An aileron on a small aircraft is worked by a pushrod of 1.2 mm wire, whose bent end enters an eye from the side. We need the piece that takes the rod's force into the aileron. x runs aft from the hinge axis, z up from it.

Eye centre: x 2.5, z -10.1. The piece fills the inner 18 mm of the aileron, between skins whose inner faces are at z 0.1 on top, falling aft at 12.6°, and z -5.3 below. The hinge is a strip of film 0.1 thick, bonded under the top skin as far aft as x 3.5. The lower skin begins at x 2.5, and has a slot 2 mm wide in the middle of those 18 mm, open at that edge and running to x 10.5. One M2 screw comes down through the top skin at x 6. The wing's rear face is at x -0.5, and the aileron turns 20° each way. Flight loads on the rod are about 3 N, but a jammed servo pushes with 42 N. Rain and spray. 120 a year.

The jam decides the blade. It is 1.5 thick, to pass the 2 mm slot, and widens from the eye to 7.3 at its root. There 42 N at a lever of 5.1 gives 214 N·mm over 13.3 mm³, or 16 MPa. The rod runs beside the blade and adds some twist; sintered PA12 holds both.

The body is a block with the aileron's own section, 18 long, so it bonds to both skins over its whole width. Its front face leans back towards the bottom, which keeps it off the wing when the aileron goes down. A seat of 3 mm under the top skin takes a brass M2 insert for the screw.

Block and blade together are an awkward shape to machine and a small number to mould, hence powder printing. Printed holes are too rough for a 1.2 wire, so the eye is reamed to 1.27. That keeps the play at this eye below a tenth.

CAD program (build123d, mm):

```python
"""Aileron horn.

x and z are the aircraft's: the hinge axis lies at x 449.5, z 39.15. y 0 is the middle of the piece.
"""

import math
from build123d import *

LE_X = 361
TE_X = 473
WING_Z = 33.5
UPPER = ((2.2, 48), (8, 22), (32, 7), (112, 18), (105, 7.6))  # the aerofoil from its nose aft: radius and angle of each arc
LOWER = ((2.2, 60), (10, 20), (55, 10))
FLAT = 0.4
SKIN = 0.3
BOND = 0.03
CORE_IN = SKIN + BOND
HINGE_X = 449.5
HINGE_GAP = 1
LOWER_GAP = 3
AILERON_Y = (28.5, 328)
STRIP_T, STRIP_X = 0.1, (444, 453)
WEDGE_END = 468.5  # rear end of the block; the skins meet behind it
LAND = 22
LINK_Y, HORN_SCREW_X, HORN_PIN = 37.5, 455.5, (452, 29)
BLADE_T = 1.5
LINK_HOLE = 1.25
DOWN = (Align.CENTER, Align.CENTER, Align.MAX)
CUT = Mode.SUBTRACT


def polar(r, angle):
    return r * math.cos(math.radians(angle)), r * math.sin(math.radians(angle))


def sunk(places, depth):
    return [place * Pos(0, 0, -depth) for place in places]


def flats(arcs):
    """The straight stretch ahead of each arc."""
    return [LAND if arc == UPPER[-1] else FLAT for arc in arcs]


def contour(arcs, side, inset=0.0):
    """One face of the aerofoil, inset from the outside: its first point, then (end,) for a line and (middle, end) for an arc."""
    along = lambda a: Vector(*polar(1, a))
    inward = lambda a: Vector(*polar(1, a - 90 * side))
    nose_z = WING_Z
    heading = 90
    for r, turn in LOWER:
        nose_z += FLAT * along(heading).Y + r * (along(heading - turn).X - along(heading).X)
        heading -= turn
    point, heading = Vector(LE_X, nose_z), 90 * side
    path = [(point + inward(heading) * inset,)]
    for (r, turn), flat in zip(arcs, flats(arcs)):
        point += along(heading) * flat
        centre = point + inward(heading) * r
        path += [(point + inward(heading) * inset,), tuple(centre - inward(heading - side * turn * part) * (r - inset) for part in (0.5, 1))]
        heading -= side * turn
        point = centre - inward(heading) * r
    return path + [(point + along(heading) * ((TE_X - point.X) / along(heading).X) + inward(heading) * inset,)]


BACK_SLOPE = sum(turn for _, turn in UPPER) - 90


def back_z(x, depth=0.0):
    """Height of the wing's straight rear upper face, or of a layer that deep under it."""
    return contour(UPPER, 1)[-1][0].Y + (TE_X - x) * math.tan(math.radians(BACK_SLOPE)) - depth / math.cos(math.radians(BACK_SLOPE))


def on_back(x, y, depth=0.0):
    return Location((x, y, back_z(x, depth)), (0, BACK_SLOPE, 0))


def boss(places, d, depth, mode=Mode.ADD):
    with Locations(*places):
        Cylinder(d / 2, depth, align=DOWN, mode=mode)


def bore(places, d, depth, above=0.0):
    boss(sunk(places, -above), d, depth + above, CUT)


def trace(path):
    for before, step in zip(path, path[1:]):
        Line(before[-1], *step) if len(step) == 1 else ThreePointArc(before[-1], *step)


def between(first, second):
    """The face between two contours."""
    with BuildSketch() as face:
        with BuildLine():
            trace(first)
            trace(second)
            for end in (0, -1):
                if (first[end][-1] - second[end][-1]).length > 1e-6:
                    Line(first[end][-1], second[end][-1])
        make_face()
    return face.sketch


def aerofoil(inset=0.0, xs=(LE_X - 1, TE_X + 1), rebate=False):
    """The wing's section between two stations; the rebate leaves room for the hinge strip."""
    with BuildSketch() as section:
        add(between(contour(UPPER, 1, inset), contour(LOWER, -1, inset)))
        with Locations((xs[0], 0)):
            Rectangle(xs[1] - xs[0], 100, align=Align.MIN, mode=Mode.INTERSECT)
        if rebate:
            ends = (STRIP_X[0] - 0.3, STRIP_X[1] + 0.3)
            Polygon(*((x, back_z(x, inset + STRIP_T + BOND)) for x in ends), *((x, back_z(x) + 1) for x in ends[::-1]), align=None, mode=CUT)
    return section.sketch


CORE_END = HINGE_X - HINGE_GAP / 2
HORN_W = 2 * (LINK_Y - AILERON_Y[0])
AILERON_CORE_X = (HINGE_X + HINGE_GAP / 2, WEDGE_END)


def aileron_section():
    """Its front face leans back, to let the aileron go down."""
    with BuildSketch() as section:
        add(aerofoil(CORE_IN, AILERON_CORE_X, rebate=True))
        Polygon((CORE_END, WING_Z), (CORE_END + LOWER_GAP, WING_Z), (AILERON_CORE_X[0], back_z(HINGE_X, 1.2)), (CORE_END, back_z(HINGE_X, 1.2)), align=None, mode=CUT)
    return section.sketch


def spanwise(section, length):
    with BuildPart() as piece:
        with BuildSketch(Plane.XZ):
            add(section)
        extrude(amount=length / 2, both=True)
    return piece.part


x, z = HORN_PIN
with BuildPart() as horn:
    add(spanwise(aileron_section(), HORN_W))
    with BuildSketch(Plane.XZ):
        Polygon((x - 2.1, z + 0.7), (x + 1.7, z - 1.4), (x + 7.5, WING_Z + 0.6), (x + 0.2, WING_Z + 0.6), align=None)
        with Locations((x, z)):
            Circle(2.3)
            Circle(LINK_HOLE / 2, mode=CUT)
    extrude(amount=BLADE_T / 2, both=True)
    bore([on_back(HORN_SCREW_X, 0) * Pos(0, 0, -CORE_IN)], 3, 3, above=1)

result = horn.part
```
